Wet gloves will work the panel on this roof of a mains-fed DNA gel supply. Millimetres: x from the middle, y back from the front wall, z from the bench.
- Bottom shell, at z 49: 263x79, plus plinth x ±124, y -6.5 to 83, less front notch x ±57.5 to y 8.5. Its lip, 2 high, lies 1.3 to 2.5 inside the outline. Its towers end at z 68, at (±85,9) and (±68,70); 2.9 tapping screws stand out 7.
- Panel board, top z 73: 2.9 tapping screws, standing out 6.4, at (±40,24), (-82,43), (96,42).
- Keys, tops z 81.8: 18 wide at (±80.5,59.5), (±62.5,26), (±17.5,26); 15 wide at (112.5,26).
- Display, 39x16 visible, glass z 85.3, at (0,62.5). Lamps, 3 wide, tops z 87.7: x ±30, y 56.2, 62.5, 68.8.
- Cover films with adhesive: 0.4 thick.
- Sockets: holes 12.2, heads 14.5, x ±116.5, z 62, seats y 0.5.
- Air crosses a weir, z 58, x ±40.6, y 9.3 to 11.

Yearly need: 3,000.

It covers mains parts, so it is moulded in PC-ABS V0 with 2.5 mm walls. Two side cores form the socket holes; everything else opens along the pull.

The key deck lies at z 82. The lamps and display stand higher, so a pod rises to z 88 over them. Both tops have recesses 0.4 mm deep, which take the films flush and leave no edge for a glove to lift.

Key holes are 0.5 mm wider than the keys. The lamp holes, 3.2 mm, flare inward to lead six lamps in together. Bosses 6 mm across reach down to towers and board, with 2.4 mm pilots for the tapping screws.

The front wall is drafted, so each socket gets a flat seat cut square to its axis.

Over the weir an eave reaches forward to y 4. Its ceiling leaves 3.5 mm for the air, which then turns down and out, so drips from above can't fall in.

CAD program (CadQuery, mm):

```python
"""Upper shell."""

import math
import cadquery as cq

WALL, DRAFT, FINE_DRAFT = 2.5, 1, 0.5
BOSS_D = 6
PILOT_D = 2.4
BOSS_FLOOR = 1.8
HALF_W, DEPTH, FRONT_R, REAR_R, EDGE_R = 131.5, 79, 3.5, 13, 2
PLINTH_X, PLINTH_Y, PLINTH_R = 124, (-6.5, 83), 6
NOTCH_X, NOTCH_Y = 57.5, 8.5
SEAM_Z = 49
PLINTH_Z = 54
DECK_Z = 82
PAD_Z = 85
POD_Z = 88
PAD_X, PAD_Y, PAD_R = 91, 10.5, 4.5
POD_X, POD_Y, POD_R, POD_SLOPE = 61.5, 40.5, 12, 47
LIP_H, LIP_PLAY = 2, 0.15
TOWERS = [(-85, 9), (85, 9), (-68, 70), (68, 70)]
TOWER_Z = 68
EAVE_X = 43
EAVE_Y = 4
EAVE_Z = 63.5
EAVE_WALL = 2
FILM, SPACER = 0.15, 0.25
FILM_PLAY = 0.2
KEY_D, SMALL_KEY_D, KEY_ROW = 18, 15, 26
KEY_PLAY = 0.25
KEYS = {"step": (-80.5, 59.5), "const": (80.5, 59.5), "stop": (-62.5, KEY_ROW), "down": (-17.5, KEY_ROW),
        "up": (17.5, KEY_ROW), "start": (62.5, KEY_ROW), "light": (112.5, KEY_ROW)}
KEY_FILM_X, KEY_FILM_Y, KEY_FILM_R, KEY_FILM_CUT = 127, (13, 76), (1, 9), (63.5, 39)
POD_FILM_X, POD_FILM_Y, POD_FILM_R = 52, (49, 76), (4, 1)
DISPLAY_Y = 62.5
WINDOW = (39, 16)
LAMP_X = 30
LAMP_PITCH = 6.3
LAMP_HOLE = 3.2
LAMPS = [(x, DISPLAY_Y + k * LAMP_PITCH) for x in (-LAMP_X, LAMP_X) for k in (1, 0, -1)]
PANEL_Z = 73
PANEL_SCREWS = [(-40, 24), (40, 24), (-82, 43), (96, 42)]
PIN_X, PIN_Z = 116.5, 62
SOCKET_Y = 0.5
SOCKET_HOLE = 12.2
SOCKET_HEAD = (14.5, 2.5)
SIDES = (-1, 1)
CEILING_Z = DECK_Z - WALL


def lean(height, draft=DRAFT):
    return abs(height) * math.tan(math.radians(draft))


def span(half, about=0):
    return about - half, about + half


def inset(pair, by):
    return pair[0] + by, pair[1] - by


def outline(xs, ys, r=0):
    """A rectangle with one corner radius, or with (front, rear) radii."""
    sketch = cq.Sketch().push([(sum(xs) / 2, sum(ys) / 2)]).rect(abs(xs[1] - xs[0]), ys[1] - ys[0]).reset()
    for end, radius in zip(("<Y", ">Y"), r if isinstance(r, tuple) else (r, r)):
        if radius:
            sketch = sketch.vertices(end).fillet(radius).reset()
    return sketch


def block(xs, ys, zs, r=0, draft=DRAFT, edge=0):
    """An outline at zs[0], extruded to zs[1]: it narrows by the draft (widens, if negative), and its far edge is rounded."""
    if draft < 0:
        out = lean(zs[1] - zs[0], -draft)
        return block(inset(xs, -out), inset(ys, -out), zs[::-1], r and r + out, -draft)
    prism = cq.Workplane("XY").placeSketch(outline(xs, ys, r)).extrude(abs(zs[1] - zs[0]), taper=draft)
    if edge:
        prism = prism.faces(">Z").edges().fillet(edge)
    if zs[1] < zs[0]:
        prism = prism.mirror("XY")
    return prism.translate((0, 0, zs[0]))


def posts(places, d, zs, draft=FINE_DRAFT):
    """Round posts, d across at zs[0], that narrow by the draft toward zs[1] (widen, if negative)."""
    far = d / 2 - lean(zs[1] - zs[0], draft)
    (z0, r0), (z1, r1) = sorted([(zs[0], d / 2), (zs[1], far)])
    cone = cq.Solid.makeCone(r0, r1, z1 - z0, cq.Vector(0, 0, z0))
    return cq.Workplane("XY").pushPoints(places).eachpoint(lambda loc: cone.moved(loc), True)


def key_d(name):
    return SMALL_KEY_D if name == "light" else KEY_D


def housing(body_z, plinth_z, by=0, draft=DRAFT, edge=0):
    """The housing's outline at the seam, set in by `by`, drafted up or down to the ends of body and plinth."""
    body = block(span(HALF_W - by), inset((0, DEPTH), by), (SEAM_Z, body_z), (FRONT_R + 1 - by, REAR_R - by), draft, edge)
    plinth = block(span(PLINTH_X - by), inset(PLINTH_Y, by), (SEAM_Z, plinth_z), PLINTH_R - by, draft, edge)
    notch = block(span(NOTCH_X + by), (-20, NOTCH_Y + by), (SEAM_Z, body_z), 1 + by, -draft)
    return body.union(plinth).cut(notch)


def key_film_pocket():
    zs = (DECK_Z - FILM - SPACER, DECK_Z)
    front_r, rear_r = KEY_FILM_R
    cut_x, cut_y = KEY_FILM_CUT[0] - FILM_PLAY, KEY_FILM_CUT[1] + FILM_PLAY
    rear = KEY_FILM_Y[1] + FILM_PLAY
    return (
        block(span(KEY_FILM_X + FILM_PLAY), inset(KEY_FILM_Y, -FILM_PLAY), zs, (front_r + FILM_PLAY, rear_r + FILM_PLAY), 0)
        .cut(block(span(cut_x), (cut_y, 2 * DEPTH), zs, POD_R + 1 - FILM_PLAY, 0))
        .edges("|Z")
        .edges(cq.selectors.BoxSelector((-cut_x - 1, rear - 0.1, zs[0] - 1), (cut_x + 1, rear + 0.1, zs[1] + 1)))
        .fillet(FILM_PLAY)
    )


def pod_film_pocket():
    front_r, rear_r = POD_FILM_R
    return block(span(POD_FILM_X + FILM_PLAY), inset(POD_FILM_Y, -FILM_PLAY), (POD_Z - FILM - SPACER, POD_Z),
                 (front_r + FILM_PLAY, rear_r + FILM_PLAY), 0)


def upper_form(by=0):
    """The upper shell's outside, or with by = WALL the room in it."""
    foot, flush = DECK_Z - 3 - by, by + lean(DECK_Z - SEAM_Z) + 0.3
    flare = lean(3, POD_SLOPE) - lean(by, 45 - POD_SLOPE / 2)
    pod = (
        block(span(POD_X + flare), (POD_Y - flare, 2 * DEPTH), (foot, POD_Z - by), POD_R + flare, POD_SLOPE)
        .intersect(block(span(HALF_W), (0, DEPTH - flush), (foot, POD_Z + 1)))
        .faces(">Z").edges().fillet(1)
    )
    pad = block((PAD_X + by, HALF_W - flush), (flush, PAD_Y - by), (foot, PAD_Z - by), PAD_R - by, edge=0 if by else 1.5)
    eave = EAVE_WALL if by else 0
    form = (
        housing(DECK_Z - by, PLINTH_Z - by, by, edge=0 if by else EDGE_R)
        .union(pod)
        .union(pad)
        .union(pad.mirror("YZ"))
        .union(block(span(EAVE_X - eave), (EAVE_Y + eave, NOTCH_Y + 2 * WALL), (SEAM_Z, EAVE_Z - eave), (EAVE_WALL + 0.5 - eave, 0)))
    )
    if not by:
        form = form.cut(key_film_pocket()).cut(pod_film_pocket())
    return form


shell = (
    upper_form()
    .cut(upper_form(WALL))
    .cut(housing(SEAM_Z + LIP_H + 0.2, SEAM_Z + LIP_H + 0.2, WALL / 2 - LIP_PLAY / 2, 0))
)
for places, z in ((TOWERS, TOWER_Z), (PANEL_SCREWS, PANEL_Z)):
    shell = shell.union(posts(places, BOSS_D, (z, CEILING_Z), -FINE_DRAFT))
    shell = shell.cut(posts(places, PILOT_D, (z, DECK_Z - BOSS_FLOOR)))

openings = cq.Workplane("XY", origin=(0, 0, CEILING_Z))
for name, at in KEYS.items():
    openings = openings.moveTo(*at).circle(key_d(name) / 2 + KEY_PLAY)
shell = shell.cut(openings.extrude(POD_Z - CEILING_Z))
shell = shell.cut(block(span(WINDOW[0] / 2), span(WINDOW[1] / 2, DISPLAY_Y), (CEILING_Z, POD_Z), 1, 0))
shell = shell.cut(posts(LAMPS, LAMP_HOLE, (POD_Z - FILM - SPACER, POD_Z - WALL), -15))  # flared to lead the lamps in

sockets = cq.Workplane("XZ", origin=(0, SOCKET_Y, 0)).pushPoints([(s * PIN_X, PIN_Z) for s in SIDES])
shell = shell.cut(sockets.circle(SOCKET_HOLE / 2).extrude(-2 * WALL, combine=False))
shell = shell.cut(sockets.circle(SOCKET_HEAD[0] / 2 + 0.2).extrude(1, combine=False))  # a flat seat on the drafted wall

result = shell
```
